Two survey antennas stand on the roof of an unmanned boat, each on a short post.

Datum: top of the roof's boss, z up.
- Boss: 3.5 mm ASA, flat over 25.4 mm, with a 9 mm hole.
- Below the roof: a 2 mm washer and an M8 lock nut 9.2 mm high.
- Polyurethane adhesive between post and boss seals the hole.
- Antenna: 165 mm across, 0.42 kg, with a 5/8-11 UNC thread 20 mm deep in its foot.
- Its coax plug points down, 34 mm off the axis; the cable needs about 26 mm below the antenna's foot to turn.
- Jolts of 3 g, about 12 N; spray, brackish water and sun.
- The antenna is unscrewed for transport.
- 80 a year.

Repeated screwing and brackish spray call for 316. The shape is round but for two flats, so it is turned, threaded at both ends and then milled. A fully round post gives a spanner no hold while the lock nut is tightened, and a tight antenna can turn it in the roof as it is unscrewed, which loosens the stud and breaks the seal. So the body has two milled flats at mid-height, 22 mm across and 12 mm high, by which a spanner holds the post for both jobs. Each is 1.5 mm deep and 11.9 mm wide.

The body is 25 mm across, which uses the whole flat of the boss and spreads the clamping over the soft ASA. It is 42 mm tall, so the coax has its 26 mm to turn and still clears the roof.

Below, the M8 stud is 18 mm long. Roof, washer and nut take 14.7 mm, and the rest stands proud of the nut. A 3 mm relief under the shoulder lets the threading tool run out.

On top the surveyor's thread stands 16 mm high, of which the first 4 mm are relief. The other 12 mm give five turns and cannot bottom in the antenna's 20 mm.

The model, in CadQuery:

```python
"""GNSS stem."""

import cadquery as cq

PITCH = {3: 0.5, 4: 0.7, 5: 0.8, 6: 1, 8: 1.25, 10: 1.5, 12: 1.75}  # ISO metric coarse
GNSS_STEM_D = 25
GNSS_STEM_L = 42
GNSS_FLATS = (22, 12)  # for a spanner: across, and height


def stud(length, m=8):
    """The section of a stud with its relief, from its tip up to a shoulder at z = 0."""
    root, relief = round(m / 2 - 0.72 * PITCH[m], 1), round(2.4 * PITCH[m])
    c = m / 10
    return [(0, -length), (m / 2 - c, -length), (m / 2, -length + c), (m / 2, -relief), (root, -relief), (root, 0)]


GNSS_THREAD, GNSS_THREAD_L, GNSS_STUD = 15.875, 16, 18  # 5/8-11 UNC, the surveyor's pole thread


def make_gnss_stem():
    r, top = GNSS_THREAD / 2, GNSS_STEM_L + GNSS_THREAD_L
    body_r = GNSS_STEM_D / 2
    stem = (
        cq.Workplane("XZ")
        .polyline([
            *stud(GNSS_STUD),
            (body_r - 0.5, 0), (body_r, 0.5),
            (body_r, GNSS_STEM_L - 0.5), (body_r - 0.5, GNSS_STEM_L),
            (r - 1.6, GNSS_STEM_L), (r - 1.6, GNSS_STEM_L + 4),
            (r, GNSS_STEM_L + 4), (r, top - 1.4), (r - 1.4, top), (0, top),
        ])
        .close()
        .revolve(360, (0, 0), (0, 1))
    )
    flats = (  # the flats
        cq.Workplane("XY", origin=(0, 0, GNSS_STEM_L / 2))
        .pushPoints([(side * GNSS_STEM_D, 0) for side in (-1, 1)])
        .box(2 * GNSS_STEM_D - GNSS_FLATS[0], GNSS_STEM_D, GNSS_FLATS[1])
    )
    return stem.cut(flats)


result = make_gnss_stem()
```
